Job: take the drive from a servo motor's pinion and pass it on, slowed 4.33 to 1, to the next wheel. It turns at about 8,400 rpm and carries 2 N mm at stall. All heights are from the lower thrust pad.
- Axle: fixed steel pin, 0.6 mm.
- Thrust faces: pad 1.7 mm across at z = 0, post 1.5 mm across at z = 2.1.
- Motor pinion: 9 teeth, module 0.15, 22.5 degrees, shift +0.4, 3.6 mm away, z = -0.1 to 0.9.
- Next wheel: 31 teeth, module 0.2, 25 degrees, shift -0.3, 4.0 mm away on the opposite side, z = 0.95 to 1.55.
- Greased, sometimes damp; every gram counts.
- Yearly need 100,000.

The ratio asks for 39 teeth on the wheel, and the 4.0 mm centres for 9 on the pinion. I mould both as one piece in nylon. It is light, runs on steel with a little grease, and the loads are small: 2 N mm at 0.9 mm radius is about 2.2 N.

The wheel is 0.6 mm thick, so the next wheel passes 0.35 mm above it. The pinion takes a shift of +0.3, which leaves 0.39 mm of nylon between bore and root. It ends in a plain land 0.1 mm high, so no tooth ends rub on the post.

Total height is 1.9 mm, which gives 0.2 of end play. The bore is 0.62 mm. Three gates lie in dimples 0.3 mm deep under the wheel, outside the pad.

The part in FreeCAD (millimetres):

```python
"""First gear."""

import math
import FreeCAD as App
import Part
from FreeCAD import Vector

WELL_H = 2.3
EASE = 0.05
PIN_LEAD_IN = 0.15
STAGES = [(0.15, 9, 39, 0.6, 22.5, 0.4), (0.2, 9, 31, 0.6, 25, 0.3), (0.2, 10, 30, 1.0, 25, 0.25), (0.25, 9, 23, 1.8, 25, 0.25), (0.25, 9, 23, 2.8, 25, 0.4)]
PINION_ADDENDUM, WHEEL_ADDENDUM, ROOT_ROUND = 0.9, 1.1, 0.4  # in modules
BACKLASH, TIP_ROOM, BORE_PLAY, TOOTH_CHAMFER = 0.02, 0.04, 0.02, 0.15
END_PLAY, WHEEL_GAP, LAND_H, FLOOR_GAP = 0.2, 0.35, 0.1, 0.2
LEVELS = [FLOOR_GAP - WELL_H + sum(s[3] + WHEEL_GAP for s in STAGES[:k]) for k in range(5)]  # each wheel's underside
GATE_R = 1.25
GATE_COUNT = 3
DIMPLE_D = 0.8
DIMPLE_H = [0.3, 0.3, 0.5, 0.5, 0.5]  # wheel by wheel; they keep the gates' stubs clear of what turns below
PIN_A_D = 0.6


def polar(r, degrees):
    return Vector(r * math.cos(math.radians(degrees)), r * math.sin(math.radians(degrees)), 0)


def gear_radii(stage, wheel=False):
    """Root and tip radius of a stage's pinion or wheel."""
    module, pinion_teeth, wheel_teeth, _, _, shift = STAGES[stage]
    middle, own, mate = (wheel_teeth / 2 - shift, WHEEL_ADDENDUM, PINION_ADDENDUM) if wheel else (pinion_teeth / 2 + shift, PINION_ADDENDUM, WHEEL_ADDENDUM)
    return module * (middle - mate) - TIP_ROOM, module * (middle + own)


def gear_outline(module, teeth, pressure_angle, shift, root_r, tip_r, first_tooth):
    """Involute teeth with round roots; one tooth points along the angle first_tooth."""
    alpha = math.radians(pressure_angle)
    base_r, foot_r = module * teeth / 2 * math.cos(alpha), root_r + ROOT_ROUND * module
    start_r = base_r if base_r > foot_r + 0.1 * module else foot_r

    def half_tooth(r):
        roll = math.acos(base_r / max(r, base_r))
        return math.degrees((math.pi / 2 + 2 * shift * math.tan(alpha) - BACKLASH / module / 2) / teeth + math.tan(alpha) - alpha - math.tan(roll) + roll)

    step = 360 / teeth
    flank = [start_r + (tip_r - start_r) * share for share in (0, 0.15, 0.35, 0.65, 1)]
    sides = []
    for side in (-1, 1):
        points = [polar(r, side * half_tooth(r)) for r in flank]
        edges = [Part.Arc(*points[:3]).toShape(), Part.Arc(*points[2:]).toShape()]
        if start_r > foot_r:
            foot = polar(foot_r, side * half_tooth(foot_r))
            edges = [Part.LineSegment(foot, points[0]).toShape()] + edges
        sides.append(edges)
    tip = Part.Arc(*[polar(tip_r, side * half_tooth(tip_r)) for side in (-1, 0, 1)]).toShape()
    root = Part.Arc(polar(foot_r, half_tooth(foot_r)), polar(root_r, step / 2), polar(foot_r, step - half_tooth(foot_r))).toShape()
    tooth = sides[0] + [tip] + sides[1][::-1] + [root]
    outline = [edge.rotated(Vector(0, 0, 0), Vector(0, 0, 1), first_tooth + k * step) for k in range(teeth) for edge in tooth]
    return Part.Face(Part.Wire(outline))


def pinion_outline(stage, toward):
    """A tooth points toward its wheel."""
    module, teeth, _, _, angle, shift = STAGES[stage]
    return gear_outline(module, teeth, angle, shift, *gear_radii(stage), toward)


def wheel_outline(stage, toward):
    """A gap faces its pinion."""
    module, _, teeth, _, angle, shift = STAGES[stage]
    return gear_outline(module, teeth, angle, -shift, *gear_radii(stage, wheel=True), toward + 180 / teeth)


def end_chamfer(r, z, size):
    """What a chamfer takes off teeth of tip radius r, whose ends look up at z."""
    base = Vector(0, 0, z - 2 * size)
    ring = Part.makeCylinder(r + 2 * size, 2 * size, base)
    return ring.cut(Part.makeCone(r + size, r - size, 2 * size, base))


def bore(d, depth, chamfer_size):
    """A cored hole from z = 0 upward, with a lead-in at its mouth."""
    lead_in = Part.makeCone(d / 2 + chamfer_size, d / 2, chamfer_size)
    return lead_in.fuse(Part.makeCylinder(d / 2, depth - chamfer_size, Vector(0, 0, chamfer_size)))


stage = 0
axle_d = PIN_A_D
top = -END_PLAY
wheel_toward = 180
pinion_toward = 0

face, height = STAGES[stage][3], top - LEVELS[stage]
root_r, tip_r = gear_radii(stage + 1)

pinion = pinion_outline(stage + 1, pinion_toward).translated(Vector(0, 0, face)).extrude(Vector(0, 0, height - LAND_H - face))
pinion = pinion.cut(end_chamfer(tip_r, height - LAND_H, TOOTH_CHAMFER))
core = Part.makeCylinder(root_r - EASE / 2, height)
wheel = wheel_outline(stage, wheel_toward).extrude(Vector(0, 0, face))
gear = wheel.multiFuse([pinion, core]).removeSplitter()

for k in range(GATE_COUNT):
    gear = gear.cut(Part.makeCylinder(DIMPLE_D / 2, DIMPLE_H[stage], polar(GATE_R, k * 360 / GATE_COUNT)))
gear = gear.cut(bore(axle_d + BORE_PLAY, height, PIN_LEAD_IN))

result = gear
Part.show(result)
```
